Close the low end of a sloping oil header, a DN 80 pipe to IS 1239 light, which runs no larger than 88.9 mm outside diameter, and carry a vent socket on its axis. The socket has a pilot 27.8 mm across and 3 mm long, and a shoulder of 54 mm that needs a flat seat. A bracket plate stands on the pipe 33 mm back from its end, and tools must still get between. The oil is at 1 bar in service and 2.5 bar in the leak test, outdoors. One goes on each radiator, 1,000 a year.

A cup that slips over the pipe gives a plain lap for the fillet weld and forgives small errors in the saw cut. I draw it from 2.5 mm DC01. Its blank is about 1.4 times the cup's diameter, so one draw is enough.

The inside is 89.3 mm across, which leaves 0.2 mm all round the pipe. The inner corner radius is 5 mm, two thicknesses, and the pipe stops where that radius begins. This gives an 18.5 mm lap and leaves about 14 mm to the bracket for the torch. The flat end is about 79 mm across, ample for the socket's shoulder. As a clamped plate it sees 0.75 x 0.25 x 44.65² / 2.5² = 60 MPa in test. The 28 mm hole is pierced after drawing, so that the draw can't pull it out of round.

CAD program (FreeCAD, mm):

```python
"""End cap. z = 0 is the flat end's outer face, 7.5 mm beyond the pipe's end; the pipe enters from below."""

import FreeCAD as App
import Part
from FreeCAD import Vector

PIPE_D = 88.9
PORT_D = 28
CAP_T, CAP_H, CAP_R, CAP_PLAY = 2.5, 26, 5, 0.2  # drawn cap over the top header's low end


def cap_form(wall):
    """The end cap's inside (wall 0) or outside (wall CAP_T)."""
    top = wall - CAP_T
    form = Part.makeCylinder(PIPE_D / 2 + CAP_PLAY + wall, CAP_H + top, Vector(0, 0, -CAP_H))
    rim = [e for e in form.Edges if abs(e.CenterOfMass.z - top) < 1e-3]
    return form.makeFillet(CAP_R + wall, rim)


outside, inside = cap_form(CAP_T), cap_form(0)
port = Part.makeCylinder(PORT_D / 2, 2 * CAP_H, Vector(0, 0, -CAP_H))
cap = outside.cut(inside).cut(port)

result = cap.removeSplitter()
Part.show(result)
```
